A steel vane, 2 mm thick, 8.4 mm long and reaching 7.7 mm from the axis, needs an edge that seals it in a pneumatic actuator's chamber of 18 mm bore, with end walls 5.5 mm from the middle, 0.8 mm corner radii and a seam at mid-length where the bore opens to 18.6 mm over 1 mm each way. The same part must close both ends of the 8.8 mm hub, which stops 5.3 mm from the middle and goes on as a 7 mm collar to 6.7 mm, against wall openings that narrow from 8.8 to 8.2 mm over 0.8 mm. A 1.4 mm hole through the vane, 6.2 mm from the axis, may be used; pressure reaches 1.05 MPa from either side, the actuator must start at 0.2 MPa, and 6,000 are needed yearly.

NBR of 60 Shore A is vulcanised straight onto the primed steel, since a loose seal would lift off when pressure changes sides. The rubber also runs through the vane's hole under a lobe on each face, which holds it if the bond ages.

The edge is 3.6 mm thick, 0.8 mm over each face of the steel, but keeps 0.4 mm clear of the walls. Only a wedge touches them. It is 1 mm wide at its root and 0.25 at its crest, and stands 0.2 mm past the wall. Over the 1.5 mm of rubber beyond the steel that is a 13% squeeze, enough to seal yet light enough for 0.2 MPa. At mid-length the lip swells to follow the seam's wider bore.

Each hub end carries a band flush with the 8.8 mm hub. Its crest beds about 0.1 mm into the narrowing opening, and a sloped nose leads it in. The mould parts along the crest, so this line must be deflashed with care.

The part in CadQuery (millimetres):

```python
"""Vane seal. Rubber round the vane's edge, through its hole and round both ends of the hub, drawn unsqueezed."""

import cadquery as cq

CHAMBER_D, CHAMBER_L, CHAMBER_R = 18, 11, 0.8
MOUTH_D, MOUTH_L = 18.6, 1  # each half's lead-in; vane lip and divider seal swell to fill the two at the seam
HUB_D = 8.8
NECK_D = 5.5
COLLAR_D, COLLAR_END = 7, 6.7  # carries the rubber band, and keeps the O-ring off it
HUB_END, BAND_CREST, BAND_NOSE = 5.3, 5.8, 0.4  # the band is flush with the hub, and its crest beds 0.1 into the pocket's lead-in
PADDLE_T, PADDLE_L, PADDLE_R, PADDLE_ROOT_R = 2, 8.4, 7.7, 3
ANCHOR_D, ANCHOR_R, LOBE_D = 1.4, 6.2, 2.4  # the rubber runs through a hole in the paddle, under a lobe on each side
VANE_T, VANE_GAP, VANE_LAP = 3.6, 0.4, 0.8
LIP_T, CREST_W, LIP_SQUEEZE = 1, 0.25, 0.2  # a wedge, squeezed by 13% of the rubber's height


def half_section(points):
    """A sketch to revolve about z, from (radius, z) corners."""
    return cq.Workplane("XZ").polyline(points).close()


SHAFT_COLLAR = [(COLLAR_D / 2, COLLAR_END), (COLLAR_D / 2, HUB_END), (HUB_D / 2, HUB_END)]


def rearward(outline):
    return [(r, -z) for r, z in outline]


def make_vane_shaft():
    """The shaft between its collars' ends. Origin in the chamber's middle; the vane points to -y."""
    outline = [(0, COLLAR_END), *SHAFT_COLLAR, *rearward(SHAFT_COLLAR)[::-1], (0, -COLLAR_END)]
    paddle = cq.Workplane().cylinder(PADDLE_L, PADDLE_R).intersect(
        cq.Workplane().box(PADDLE_T, CHAMBER_D, CHAMBER_L).translate((0, -CHAMBER_D / 2, 0))
    )
    anchor_hole = cq.Workplane("YZ").center(-ANCHOR_R, 0).circle(ANCHOR_D / 2).extrude(PADDLE_T, both=True)
    return (
        half_section(outline)
        .revolve(360, (0, 0, 0), (0, 1, 0))
        .union(paddle)
        .edges("|Z")
        .edges(cq.selectors.BoxSelector((-HUB_D / 2, -HUB_D / 2, -1), (HUB_D / 2, -1, 1)))
        .fillet(PADDLE_ROOT_R)
        .cut(anchor_hole)
    )


def chamber_section(plane, inner, beyond):
    """The chamber's outline in a radial plane, from the inner radius outward, and so far beyond its walls."""
    wall, end = CHAMBER_D / 2 + beyond, CHAMBER_L / 2 + beyond
    radius = CHAMBER_R + beyond
    return (
        cq.Workplane(plane)
        .moveTo(inner, -end)
        .lineTo(wall - radius, -end)
        .tangentArcPoint((radius, radius))
        .lineTo(wall, -MOUTH_L)
        .lineTo(MOUTH_D / 2 + beyond, 0)
        .lineTo(wall, MOUTH_L)
        .lineTo(wall, end - radius)
        .tangentArcPoint((-radius, radius))
        .lineTo(inner, end)
        .close()
        .val()
    )


flank = [(VANE_T / 2, -VANE_GAP), (LIP_T / 2, -VANE_GAP), (CREST_W / 2, LIP_SQUEEZE)]
sections = [chamber_section(cq.Plane((x, 0, 0), (0, -1, 0), (-1, 0, 0)), NECK_D / 2, beyond)
            for x, beyond in flank + [(-x, beyond) for x, beyond in flank[::-1]]]
band = [(COLLAR_D / 2, HUB_END), (HUB_D / 2, HUB_END), (HUB_D / 2, BAND_CREST),
        (HUB_D / 2 - BAND_NOSE, BAND_CREST + BAND_NOSE), (COLLAR_D / 2, BAND_CREST + BAND_NOSE)]

lobes = (
    cq.Workplane("YZ")
    .center(-ANCHOR_R - LOBE_D / 2, 0)
    .slot2D(2 * LOBE_D, LOBE_D)
    .extrude(2 * VANE_T, both=True)
)
window = (
    cq.Workplane("YZ")
    .rect(2 * (PADDLE_R - VANE_LAP), PADDLE_L - 2 * VANE_LAP)
    .extrude(VANE_T, both=True)
    .cut(lobes)
)

seal = cq.Workplane(obj=cq.Solid.makeLoft(sections, True)).cut(window)
for outline in (band, rearward(band)):
    seal = seal.union(half_section(outline).revolve(360, (0, 0, 0), (0, 1, 0)))

result = seal.cut(make_vane_shaft())
```
